- Closes the far end of a rack power strip's aluminium housing and carries one of its two rack brackets.
- Datum: middle of the housing's end face. The housing is 44 mm square here, with side grooves of 2 × 0.6 mm, 5, 9 and 13 mm towards the back, and 40.8 mm wide inside. Two feet, 1.6 mm wide, run along its back edges and stand 2.5 mm out from the square; the datum leaves them out.
- Two screw ports, 5.2 mm across, stand on the inside walls 19 mm either side of the datum. They take ST 2.9 × 13 pan-head screws, heads 5.5 × 2.4 mm.
- The last socket's tongue, with its moulding stub, sticks out 2.6 mm past the housing's end. It is 33.4 mm wide and lies 18.8 to 19.9 mm from the datum towards the front.
- Bracket: flat, four ST 2.9 screws on a 32 mm square, entering 6.5 mm at most. Nothing may stand proud of the cap's face.
- Room: 12 mm beyond the housing's end.
- Dry indoor use; 20,000 a year.

The bracket's screws set the depth: pilot holes 7 mm deep with 1.5 mm of plastic behind them make the cap 8.5 mm. Solid, that would sink and cool slowly, so it is a hollow moulding in flame-retardant PC-ABS with a 2.5 mm end plate and 1.8 mm side walls. The hollow also takes the socket's tongue.

Bosses of 5.6 mm run from the plate to the open rim and hold the bracket's screws.

Each fixing screw sits in a pocket, open to the side, with a flat floor 2.5 mm thick. Its head lies 3.6 mm below the face, so the bracket seats flat, and 10.5 mm of the screw is left for the port. The hole is only 1.4 mm from the cap's edge; a flat head does not wedge that web.

Under each pocket a collar reaches 3 mm into the housing, round the port with 0.15 mm of play, and locates the cap. The outside follows the housing's grooved square, with half a degree of draft.

The part in CadQuery (millimetres):

```python
"""End cap. A hollow cap, open side at z = 0, with a sunken pocket for each screw and a collar under each pocket."""

import cadquery as cq

SIDE = 44
DRAFT, FINE_DRAFT = 1, 0.5
PROFILE_WALL = 1.6
GROOVES, GROOVE_W, GROOVE_DEEP, GROOVE_PITCH, GROOVE_DOWN = 3, 2, 0.6, 4, 9
INSIDE = SIDE / 2 - PROFILE_WALL
PORT_Y = 19
PORT_D = 5.2
CLEAR_D = 3.2
PLAY = 0.25
MODULE_W = 2 * (INSIDE - PLAY)
CAP_PLATE = 2.5
END_CAP = 8.5
POCKET_W = 6
BRACKET_PITCH, BRACKET_D = 32, 2.5
CAP_WALL, BOSS_D, BRACKET_DEEP = 1.8, 5.6, 7  # blind, for ST 2.9 screws that enter 6.5 at most
COLLAR_L, COLLAR_PLAY = 3, 0.15  # the end cap's collars sit round the profile's screw ports

SLOT_L = SIDE - 2 * PORT_Y  # between the centres of a slot's ends
SLOT_POINTS = [(-SIDE / 2, 0), (SIDE / 2, 0)]


def body_section():
    """The grooved square that the housing and this cap share."""
    grooves = [
        (x, -GROOVE_DOWN + (i - (GROOVES - 1) / 2) * GROOVE_PITCH)
        for x in (-SIDE / 2, SIDE / 2)
        for i in range(GROOVES)
    ]
    return cq.Sketch().rect(SIDE, SIDE).push(grooves).rect(2 * GROOVE_DEEP, GROOVE_W, mode="s").reset()


def bracket_circles(d, z):
    return (
        cq.Workplane("XY", origin=(0, 0, z))
        .rarray(BRACKET_PITCH, BRACKET_PITCH, 2, 2)
        .circle(d / 2)
    )


cavity_section = (
    cq.Sketch()
    .rect(SIDE - 2 * CAP_WALL, SIDE - 2 * CAP_WALL)
    .push(SLOT_POINTS)
    .slot(SLOT_L, POCKET_W + 2 * CAP_WALL, mode="s")
    .reset()
)
cavity = cq.Workplane("XY").placeSketch(cavity_section).extrude(END_CAP - CAP_PLATE, taper=DRAFT)

bosses = bracket_circles(BOSS_D, END_CAP - CAP_PLATE).extrude(CAP_PLATE - END_CAP, taper=2 * DRAFT)

pockets = (
    cq.Workplane("XY", origin=(0, 0, CAP_PLATE))
    .pushPoints(SLOT_POINTS)
    .slot2D(SLOT_L + POCKET_W, POCKET_W)
    .extrude(END_CAP, taper=-DRAFT)
)

bracket_holes = bracket_circles(BRACKET_D, END_CAP).extrude(-BRACKET_DEEP, taper=DRAFT)

screw_holes = (
    cq.Workplane("XY")
    .pushPoints([(-PORT_Y, 0), (PORT_Y, 0)])
    .circle(CLEAR_D / 2)
    .extrude(CAP_PLATE)
)

collar_section = (
    cq.Sketch()
    .push(SLOT_POINTS)
    .slot(SLOT_L, POCKET_W + 2 * CAP_WALL)
    .slot(SLOT_L, PORT_D + 2 * COLLAR_PLAY, mode="s")
    .reset()
    .rect(MODULE_W, SIDE, mode="i")
)
collars = cq.Workplane("XY").placeSketch(collar_section).extrude(-COLLAR_L, taper=2 * DRAFT)

cap = (
    cq.Workplane("XY")
    .placeSketch(body_section())
    .extrude(END_CAP, taper=FINE_DRAFT)
    .cut(cavity)
    .union(bosses)
    .cut(pockets)
    .cut(bracket_holes)
    .cut(screw_holes)
    .union(collars)
)

result = cap
```
